A crop-spraying helicopter cools its engine with a fan on the lower end of an upright crankshaft, and this part closes the fan in from below. Measured from the flat underside of the air duct above, the fan reaches from 1.5 to 27.5 mm down with a radius of 60 mm, and the crankshaft ends 29.5 mm down. The duct's round part is 156 mm across, with four 4.5 mm holes on a radius of 84 mm, at 45° to the machine's centre line. The part must let the warm air out all round and keep fingers off a fan that turns at 7,800 rpm, outdoors, in rain and dust. We need 120 a year.

The part is a guard and an air outlet at once, so I make it a slotted bowl. Nylon powder printing needs no mould, and forms all the slots together with the bowl.

- **Bowl:** 156 mm across outside and 36 mm deep, with a 2 mm wall. The floor clears the crankshaft's end by 4.5 mm. The rounded corner clears the fan disc's lower edge by about 3.4 mm.
- **Slots:** 48 of them run from the floor's edge up the side, each 3.7 mm wide over its whole length. At the side, the fan lies 16 mm inside the wall. At the corner it lies only 3.4 mm inside, so the slots' width alone must keep a finger out. Half as many slots, 7 mm wide at the inner end and 11 mm at the wall, would not: ISO 13857 asks for 20 mm behind a slot 6 to 8 mm wide, and for 100 mm behind one of 10 to 12 mm. Up to 4 mm wide, 2 mm is enough, and printing may widen a slot by 0.3 mm. The ribs between them are at least 2.8 mm wide. The price is about a fifth of the open area that the wider slots would give. The bowl is to be tested with a probe finger, and for the engine's cooling.
- **Rim:** the top 6 mm stay closed, which ties the ribs together.
- **Lugs:** four, 5 mm thick, with 4.5 mm holes, so that through screws clamp bowl and duct together.

The model, in CadQuery:

```python
"""Fan shroud. The bowl under the fan; its slots let the hot air out and keep fingers from the fan. z points up, and the duct's underside is z = -17."""

import cadquery as cq

CLEAR = {2.5: 2.9, 3: 3.4, 4: 4.5, 5: 5.5, 8: 8.2}
SHROUD_R = 78
SHROUD_SCREW_R = 84
SHROUD_DEPTH = 53
SHROUD_SLOT = 3.7  # printing may add 0.3, and through more than 4 a finger could reach the fan
DUCT = 17

r, low = SHROUD_R, -SHROUD_DEPTH

bowl = (
    cq.Workplane("XZ")
    .moveTo(r, -DUCT)
    .lineTo(r, low + 30)
    .tangentArcPoint((r - 30, low), relative=False)
    .lineTo(0, low)
    .lineTo(0, low + 2)
    .lineTo(r - 30, low + 2)
    .radiusArc((r - 2, low + 30), -28)
    .lineTo(r - 2, -DUCT)
    .close()
    .revolve(360, (0, 0, 0), (0, 1, 0))
)

slots = (
    cq.Workplane("XY", origin=(0, 0, -DUCT - 6))
    .polarArray((50 + r + 1) / 2, 3.75, 360, 48)
    .rect(r + 1 - 50, SHROUD_SLOT)
    .extrude(low)
)

lug = (
    cq.Workplane("XY", origin=(SHROUD_SCREW_R, 0, -DUCT))
    .rect(14, 14)
    .circle(CLEAR[4] / 2)
    .extrude(-5)
    .edges("|Z and >X")
    .fillet(6)
)

result = bowl.cut(slots)
for angle in (45, 135, 225, 315):
    result = result.union(lug.rotate((0, 0, 0), (0, 0, 1), angle))
```
